Each of the two mop pads of a floor robot hangs on a 10 mm acetal shaft that comes down through the floor of a gear case. Water splashes up from below, and this part must keep it out of the grease and bearings above.

Datum is the inside of the case floor, which is flat, with an 11 mm hole round the shaft. Other parts leave a space of 16 mm diameter and 2.2 mm height above the floor. The shaft turns at up to 179 rpm and also slides up and down by 11.5 mm. Only a light spring of about 2.6 N presses the pad to the floor, so drag on the shaft must stay very small. The shaft may stand up to 0.2 mm off centre in its hole.

Two per robot make 600,000 a year.

A rubber lip would seal better, but its grip could hold up a shaft that only 2.6 N pushes down. The task is to stop splashes, not pressure, so a greased felt ring is enough. Felt also tolerates both turning and sliding.

The hole is 9.8 mm, 0.2 mm smaller than the shaft, so the felt just touches all round a centred shaft; grease fills the thin gap when it stands off centre. The outside is 15.8 mm, which fits the space and leaves a band 2.4 mm wide on the case floor, outside the 11 mm hole. There it is glued, so it neither turns nor rides up with the shaft.

At 2 mm thick it stays below the parts above. The ring has no features that need a mould; it is die-cut from sheet.

The model, in build123d:

```python
"""Wiper."""

from functools import cache
from build123d import *

SPINDLE_D = 10


def disc(d, at=(0, 0)):
    return Face(Wire.make_circle(d / 2, Plane((*at, 0))))


def prism(face, z0, z1, draft=0, root=0, tip=0):
    """The face at z0, drawn to z1 and narrowing on the way by its draft. root: the radius with which it flares into z0; tip: the one round its end."""
    high = Vector(0, 0, abs(z1 - z0))
    solid = Solid.extrude_taper(face, high, draft) if draft else Solid.extrude(face, high)
    solid = solid if solid.center().Z > 0 else solid.mirror(Plane.XY)
    if tip:
        solid = solid.fillet(tip, solid.faces().sort_by(Axis.Z)[-1].edges()).solid()
    if root:
        floor = Solid.extrude(disc(1000), (0, 0, -1))
        standing = solid.fuse(floor).solid()
        solid = standing.fillet(root, standing.faces().sort_by(Axis.Z)[2].inner_wires()[0].edges()).cut(floor).solid()
    return (solid if z1 > z0 else solid.mirror(Plane.XY)).translate((0, 0, z0))


def pad(sketch, z0, z1, draft=0, on=Plane.XY, mode=Mode.ADD, **radii):
    add([prism(face, z0, z1, draft, **radii).moved(Location(on)) for face in (sketch if isinstance(sketch, list) else [sketch])], mode=mode)


def pocket(sketch, z0, z1, draft=0, on=Plane.XY, **radii):
    pad(sketch, z0, z1, draft, on, Mode.SUBTRACT, **radii)


def tube(outside, bore, z0, z1):
    with BuildPart() as part:
        pad(disc(outside), z0, z1)
        pocket(disc(bore), z0, z1)
    return part.part


WIPER = (15.8, SPINDLE_D - 0.2)
WIPER_T = 2


@cache
def make_wiper():
    return tube(*WIPER, 0, WIPER_T)


result = make_wiper()
```
